Please design the gear that goes on the motor of a small servo. The shaft is 1.5 mm across and ends 3.8 mm above the motor's mounting face, which is the datum. The motor's boss reaches 0.8 mm, and a plastic hood closes the space at 4.1 mm. Round the shaft there is a clear bore of 4.2 mm.

It drives a steel wheel whose axis is 9.3 mm away: 52 teeth, module 0.3, 20°, profile shift −0.35, between 2.95 and 3.75 mm above the datum. The reduction is to be 5.2 : 1.

Stall torque is 15 mN m and the speed reaches 11,100 rpm, in grease. The gear must stay on without glue or a flat on the shaft. Yearly need: 100,000.

A 5.2 : 1 reduction from 52 teeth gives 10 teeth. Module 0.3 then makes the centres 0.3 × 62 / 2 = 9.3 mm, so the shift must balance the wheel's, at +0.35. The shift also helps so small a gear: it reduces undercut and puts the root circle at 2.46 mm, leaving 0.49 mm of metal round the bore. The tip circle is 3.81 mm, inside the 4.2 mm clear bore.

The tooth load is only 0.015 / 0.0015 = 10 N, so brass C360 is enough. It is turned from bar, reamed and hobbed.

The bore is 0.02 mm under the shaft for a press fit. The gear is 1.9 mm long although the wheel is only 0.8 mm thick; the extra length grips the shaft. A 0.1 mm chamfer at the lower end leads it onto the shaft.

The part in CadQuery (millimetres):

```python
"""Motor pinion. Origin: the middle of its lower end, 1.9 mm above the motor's mounting face."""

import math
import cadquery as cq

SMALL_LEAD_IN = 0.1  # at the bore's lower end


class Teeth:
    """Involute spur teeth."""

    topped = 0  # off the tip diameter
    pressure_angle = 20
    backlash = 0.02  # off each tooth

    def __init__(self, module, count, shift):
        self.module = module
        self.count = count
        self.shift = shift

    @property
    def tip_d(self):
        return round(self.module * (self.count + 2 + 2 * self.shift) - self.topped, 2)

    @property
    def root_d(self):
        return self.module * (self.count - 2.5 + 2 * self.shift)


MOTOR_TEETH = Teeth(0.3, 10, 0.35)
MOTOR_PINION_L = 1.9
MOTOR_PINION_PRESS = 0.02
MOTOR_SHAFT = 1.5


def polar(radius, angle):
    return radius * math.cos(angle), radius * math.sin(angle)


def gear_outline(teeth):
    """All teeth of a gear, the first one on +x."""
    pressure = math.radians(teeth.pressure_angle)
    pitch_r, root_r, tip_r = teeth.module * teeth.count / 2, teeth.root_d / 2, teeth.tip_d / 2
    base_r = pitch_r * math.cos(pressure)
    thickness = teeth.module * (math.pi / 2 + 2 * teeth.shift * math.tan(pressure)) - teeth.backlash

    def half_angle(radius):
        roll = math.acos(min(base_r / radius, 1))
        return thickness / (2 * pitch_r) + math.tan(pressure) - pressure - math.tan(roll) + roll

    middle_r = (base_r + tip_r) / 2
    foot, middle, tip = half_angle(base_r), half_angle(middle_r), half_angle(tip_r)
    pitch = 2 * math.pi / teeth.count

    outline = cq.Workplane("XY").moveTo(*polar(root_r, -foot))
    for i in range(teeth.count):
        a = i * pitch
        outline = (
            outline.lineTo(*polar(base_r, a - foot))
            .threePointArc(polar(middle_r, a - middle), polar(tip_r, a - tip))
            .threePointArc(polar(tip_r, a), polar(tip_r, a + tip))
            .threePointArc(polar(middle_r, a + middle), polar(base_r, a + foot))
            .lineTo(*polar(root_r, a + foot))
            .threePointArc(polar(root_r, a + pitch / 2), polar(root_r, a + pitch - foot))
        )
    return outline.close()


result = (
    gear_outline(MOTOR_TEETH)
    .extrude(MOTOR_PINION_L)
    .faces("<Z")
    .workplane(origin=(0, 0, 0))
    .hole(MOTOR_SHAFT - MOTOR_PINION_PRESS)
    .edges(cq.selectors.NearestToPointSelector((0, 0, 0)))
    .chamfer(SMALL_LEAD_IN)
)
```
